Grippers bolt to the end of this robot through an ISO 9409-1-31.5-4-M5 interface: four M5 threads on 31.5 mm, a 5 mm dowel hole on the same circle, a 40 mm pilot and a 20 mm recess. The part that provides it sits on the last gear's output, a flat face with a 20 mm spigot 1.8 mm high and eight M2.5 threads, 4.3 mm deep, on a 47 mm circle; the tool face must lie 12 mm ahead of it. Fixed screw heads round the output leave 54.5 mm clear. It turns with up to 18 N·m and carries 120 N centred 80 mm beyond the tool face, in oil mist, with tools changed often. Quantity: 400 a year.

Tool changes wear threads and pilot, and paint would spoil the fits, so I use bare 303 stainless steel, which also turns well. All main faces are round and come off the lathe; holes follow on the mill.

The rear disc is 54 mm across, just inside the fixed screw heads, and 5 mm thick. Eight M2.5 screws sit in counterbores 2.6 mm deep, so their heads stay below the disc's face. With 2.4 mm of steel under each head, a 6 mm screw reaches 3.6 mm into the gear. Turning asks 18/(8 × 0.0235) = 96 N of each; the overhung load, 11 N·m, pulls the worst one with about 117 N.

A 2 mm recess behind centres on the spigot. The standard's recess in front is 6 mm deep, which leaves a 4 mm web. The M5 threads run through all 12 mm. A drilled dot on the rim marks zero.

The model, in FreeCAD:

```python
"""Tool flange."""

import math
import FreeCAD as App
import Part
from FreeCAD import Vector

FLANGE_FACE = 78
CABLE_SIDE = 1
LEAD = 0.5
CLEARANCE = {2.5: 2.9, 3: 3.4, 4: 4.5, 5: 5.5, 8: 9, 10: 11}
DRILL_POINT, JIG_POINT = 140, 118  # carbide drill on the mill, twist drill in a jig
WRIST_FRONT = 39
ADAPTER_6 = 6
GEAR_6_CASE = 18
GEAR_6_OUT = (54, 3)
TOOL_DISC, TOOL_SCREW_CIRCLE, TOOL_WELL, TOOL_CLOCK = (54, 5), 47, 2.6, 45
TOOL_PILOT, TOOL_RECESS, TOOL_CIRCLE = 40, (20, 6), 31.5  # ISO 9409-1-31.5-4-M5
DOT = (2.5, 0.8)
GEAR_6_FACE = WRIST_FRONT + ADAPTER_6
TOOL_BACK = GEAR_6_FACE + GEAR_6_CASE + GEAR_6_OUT[1]


def circle_of(d, count, first=0, z=0):
    angles = [math.radians(first + k * 360 / count) for k in range(count)]
    return [Vector(d / 2 * math.cos(a), d / 2 * math.sin(a), z) for a in angles]


def chamfered(profile):
    """A turned profile of (diameter, z) or (diameter, z, chamfer) as points in the XZ plane."""
    points, out = [Vector(p[0] / 2, 0, p[1]) for p in profile], []
    for k, p in enumerate(profile):
        here = points[k]
        if len(p) > 2:
            for way in (-1, 1):
                along = points[(k + way) % len(points)] - here
                out.append(here + along * (p[2] / along.Length))
        else:
            out.append(here)
    return out


def turned(profile):
    points = chamfered(profile)
    face = Part.Face(Part.makePolygon(points + points[:1]))
    return face.revolve(Vector(0, 0, 0), Vector(0, 0, 1), 360)


def point_depth(d, angle):
    return d / 2 / math.tan(math.radians(angle / 2))


def tool_flange_profile():
    """ISO 9409-1-31.5-4-M5; z = 0 lies on the output of gear 6."""
    (d, thick), (recess, depth), high = TOOL_DISC, TOOL_RECESS, FLANGE_FACE - TOOL_BACK
    return [(0, 2), (recess, 2), (recess, 0, LEAD), (d, 0, 0.3), (d, thick, LEAD),
            (TOOL_PILOT - 0.02, thick), (TOOL_PILOT - 0.02, high, LEAD),
            (recess, high, LEAD), (recess, high - depth), (0, high - depth)]


def tool_flange_cuts():
    high = FLANGE_FACE - TOOL_BACK
    disc, thick = TOOL_DISC

    # screws to gear 6
    d = CLEARANCE[2.5]
    screw = turned([(0, -thick), (d, -thick), (d, -TOOL_WELL), (4.8, -TOOL_WELL), (4.8, 0), (0, 0)])
    cuts = [screw.translated(p) for p in circle_of(TOOL_SCREW_CIRCLE, 8, TOOL_CLOCK / 2, thick)]

    # tool screws
    cuts += [Part.makeCylinder(5 / 2, high, p) for p in circle_of(TOOL_CIRCLE, 4, TOOL_CLOCK)]

    # tool dowel
    d, depth = 5, 6
    drill, drill_depth = d - 0.2, depth + 1
    dowel = turned([(0, -drill_depth - point_depth(drill, DRILL_POINT)), (drill, -drill_depth),
                    (drill, -depth), (d, -depth), (d, 0), (0, 0)])
    cuts.append(dowel.translated(Vector(0, TOOL_CIRCLE / 2, high)))  # uppermost when axis 6 is at zero

    # zero mark
    d, depth = DOT
    dot = turned([(0, -depth - point_depth(d, JIG_POINT)), (d, -depth), (d, 1), (0, 1)])
    dot.Placement = App.Placement(Vector(0, CABLE_SIDE * disc / 2, thick / 2),
                                  App.Rotation(Vector(1, 0, 0), -90 * CABLE_SIDE))
    cuts.append(dot)
    return cuts


def make_tool_flange():
    return turned(tool_flange_profile()).cut(tool_flange_cuts()).removeSplitter()


result = make_tool_flange()
Part.show(result)
```
